A thin sheet tray under a drone holds two battery packs, pushed in from behind. Something must stop them at the front and keep the tray's two side walls from spreading.

Datum: the tray's underside on its centre line; x across, z up.

- The tray offers two upright flanges in one plane, from about x = 128 to 135.5 on each side. Each has a 3.4 mm hole at x = 131.5, z = 12.
- The packs' front faces lie 0.5 mm behind that plane. They reach from x = 2 to 125 on each side, and from z = 4.7 up, with 2.5 mm rounded edges.
- Forward push of both packs: 59 N, which is 1 g.
- Nothing may hang below z = 0, where payloads are fitted.
- 120 a year.

One flat strip across the front does both jobs: it stops the packs and ties the walls together. It is laser-cut from 2 mm 6061 and needs no bends.

It is 271 mm long, flush with the flanges' outer edges, and its lower edge is level with the tray's underside. Between the ears it is only 10 mm high. A strip that thin would bow if the packs leaned on its middle, so the ends rise to 18 mm from x = 113 outward. There they overlap the flat of the packs' fronts by 9.5 mm, close to the screws.

At 30 N an ear, with about 14 mm from the middle of the overlap to the screw, the bending stress across the screw hole is 420 / 9.7 = 43 MPa. The corners are rounded to 3 mm, for hands and cables. Two 3.4 mm holes match the flanges.

The part in build123d (millimetres):

```python
"""Battery lip, drawn flat: x is across, y is up from the tray's underside (the brief's z), and z is forward from the flanges."""

from build123d import *

CLEAR = {2.5: 2.9, 3: 3.4, 4: 4.5, 5: 5.5}
BOX_HALF = 135.5
LIP_T, LIP_H, LIP_EAR, LIP_SCREW = 2, 10, (113, 18), (131.5, 12)  # stops the packs, and ties the two flanges together


def both_sides(half):
    """A whole outline from its +x half."""
    return [*half, *((-x, y) for x, y in reversed(half))]


def quarters(x, y):
    return [(x, y), (-x, y), (-x, -y), (x, -y)]


def rounded(points, radius):
    """A polygon with round corners."""
    with BuildSketch() as outline:
        with BuildLine():
            FilletPolyline(*points, radius=radius, close=True)
        make_face()
    return outline.sketch


with BuildPart() as lip:
    with BuildSketch():
        add(rounded(both_sides([(BOX_HALF, 0), (BOX_HALF, LIP_EAR[1]), LIP_EAR, (LIP_EAR[0], LIP_H)]), 3))
    extrude(amount=LIP_T)
    with Locations(*quarters(*LIP_SCREW)[:2]):
        Hole(CLEAR[3] / 2)

result = lip.part
```
